Carries the front rail of a gantry that takes probes to sample cups, across the open front of a cabinet. Datum: cabinet middle, on the rail's centre line, z = 0 at the top of the side walls.

- Rail: size 12, 745 long, centred at x = -10, its seat at z = 25, holes for M3 every 25 mm. A rubber buffer with an M3 stud stands 5 mm beyond each end, measured to its centre.
- Side walls: inner faces at x = ±460.5, with M4 threads at x = ±449, y = 0.
- Door posts, 20 × 20, end at z = 0 below it, with M4 threads at x = ±425, y = -3.5.
- A front panel's back is at y = -16.
- The gantry weighs up to 4.2 kg and may stand anywhere along the rail. Probe tips pass 1.2 mm over glass, so sag should stay under 0.5 mm.
- Room air with traces of acid mist. 60 a year.

Sag decides this one. The posts support it 850 mm apart, and I put the gantry's whole 41 N in the middle. A bar 20 wide and 25 high has I = 20 × 25³ / 12 = 26,000 mm⁴. In aluminium it sags 41 × 850³ / (48 × 69,000 × 26,000) = 0.29 mm, even with its ends taken as free to tilt. The rail on top only helps.

So plain 6061 flat bar will do, sawn to 914 mm, drilled and tapped on the mill in one clamping, then anodised. Standing on its narrow side it gives the 25 mm seat height without any packing, and stays 6 mm clear of the front panel.

Ten M3 threads hold the rail, about one for every third hole, which is plenty for so light a load. The M4 screws into side walls and posts go down through counterbores, with their heads below the top face.

CAD program (OpenSCAD, mm):

```openscad
/* Front beam. Drawn from the cabinet's middle at bench height: the brief's datum lies at x = 0, y = -272, z = 512 here. */

$fn = 96;
eps = 0.01;

SIDES = [-1, 1];
BAND_Z = 512;
SHEET = 1.52;
SIDE_FRONT = -287;
SEAM_X = 449;
HINGE_X = 461;
JAMB = 20;  // the door posts
HINGE_HOLE = 36;
JAMB_X = HINGE_X - HINGE_HOLE;
JAMB_Y = SIDE_FRONT + SHEET + JAMB / 2;

// miniature rail with a long carriage
RAIL_HIGH = 8;
RAIL_PITCH = 25;
CARRIAGE_LONG = 45;
RAIL_SINK = 4.5;
BUFFER_D = 10;
X_TRAVEL = 700;
X_HOME = -360;

BEAM_HALF = 457;
BEAM_TOP = 537;
FRONT_BEAM_Y = [-282, -262];
X_RAIL_Y = -272;

// M3 threads, a good three pitches deeper than the screws
TAP_D = 3;
TAP_EXTRA = 1.6;
RAIL_SCREW_L = 10;
BUFFER_SCREW_L = 5;

// M4 cap screws
SCREW_L = 20;
CLEARANCE = 4.5;
COUNTERBORE = 7.6;

rail_length = X_TRAVEL + CARRIAGE_LONG;
rail_x = X_HOME + X_TRAVEL / 2;
rail_count = floor((rail_length - 12) / RAIL_PITCH) + 1;
rail_screws = [
    for (k = [0 : rail_count - 1])
        if (min(k, rail_count - 1 - k) % 3 == 0)
            rail_x + (k - (rail_count - 1) / 2) * RAIL_PITCH
];

// A hole downwards from a point.
module drill(point, d, depth) {
    translate(point - [0, 0, depth])
        cylinder(d = d, h = depth + eps);
}

// Counterbored clearance hole; the screw's head bears at the point.
module sink(point) {
    drill(point, CLEARANCE, SCREW_L);
    translate(point)
        cylinder(d = COUNTERBORE, h = BEAM_TOP - BAND_Z);
}

difference() {
    translate([-BEAM_HALF, FRONT_BEAM_Y[0], BAND_Z])
        cube([2 * BEAM_HALF, FRONT_BEAM_Y[1] - FRONT_BEAM_Y[0], BEAM_TOP - BAND_Z]);

    // rail screws
    for (x = rail_screws)
        drill([x, X_RAIL_Y, BEAM_TOP + RAIL_HIGH - RAIL_SINK], TAP_D, RAIL_SCREW_L + TAP_EXTRA);

    for (i = SIDES) {
        // The studs of the rubber stops at both ends.
        drill([rail_x + i * (rail_length + BUFFER_D) / 2, X_RAIL_Y, BEAM_TOP], TAP_D, BUFFER_SCREW_L + TAP_EXTRA);

        // beam screws
        sink([i * SEAM_X, X_RAIL_Y, BAND_Z + 15]);

        // jamb head screws
        sink([i * JAMB_X, JAMB_Y, BAND_Z + 12]);
    }
}
```
